A pair of these parts forms the fork that holds an actuator's eye at the top of a sprayer's lift lever. The lever is a 60 × 40 mm steel tube; they join its 60 mm wide sides and carry a 16 mm pin on the lever's centre line, 50 mm beyond its end. Between them turns an eye 36 mm wide and 36 mm in diameter. The actuator pulls with up to 5 kN, at 56° to 67° from the lever's axis as the lift moves, and so mainly across it, along its 60 mm width. Dust and spray get at the joint. With two to a machine, the yearly need is 400.

Each ear takes 2.5 kN, of which at most 2.3 kN acts across the lever. At the lever's end, 50 mm below the pin, that makes 115 N m. A 6 mm S355 plate 48 mm wide has 2,304 mm³ there, so it sees 50 MPa. Under the pin the pressure is 2,500 / (16 × 6) = 26 MPa.

The plate is laser-cut. It keeps its 48 mm width from foot to eye and ends in a 24 mm radius round the hole. It laps the lever by 70 mm, which gives long side welds against the bending. Being 12 mm narrower than the lever's side, it leaves 6 mm along each edge for the fillet weld. Only the first 1.5 mm of that is flat, as the tube's corners are rounded by 4.5 mm. A 3 mm fillet still fits, for the corner has fallen away by only 0.3 mm at its toe; a larger one would run down the corner.

The 16.2 mm hole is finished in line through both ears after welding, because heat would pull two ready-made holes out of line.

The part in FreeCAD (millimetres):

```python
"""Lever ear."""

import FreeCAD as App
import Part
from FreeCAD import Vector

PLATE_T = 6
SMALL_PIN = 16
LEVER = (60, 40, 3)
LEVER_EYE = 50


def make_lever_ear():
    half = LEVER[0] / 2 - 6
    foot = -LEVER_EYE - 70
    a = Vector(-half, 0, 0)
    b = Vector(-half, foot, 0)
    c = Vector(half, foot, 0)
    d = Vector(half, 0, 0)
    outline = Part.Wire([
        Part.LineSegment(a, b).toShape(),
        Part.LineSegment(b, c).toShape(),
        Part.LineSegment(c, d).toShape(),
        Part.Arc(d, Vector(0, half, 0), a).toShape(),
    ])
    ear = Part.Face(outline).extrude(Vector(0, 0, PLATE_T))
    return ear.cut(Part.makeCylinder((SMALL_PIN + 0.2) / 2, PLATE_T))


result = make_lever_ear()
Part.show(result)
```
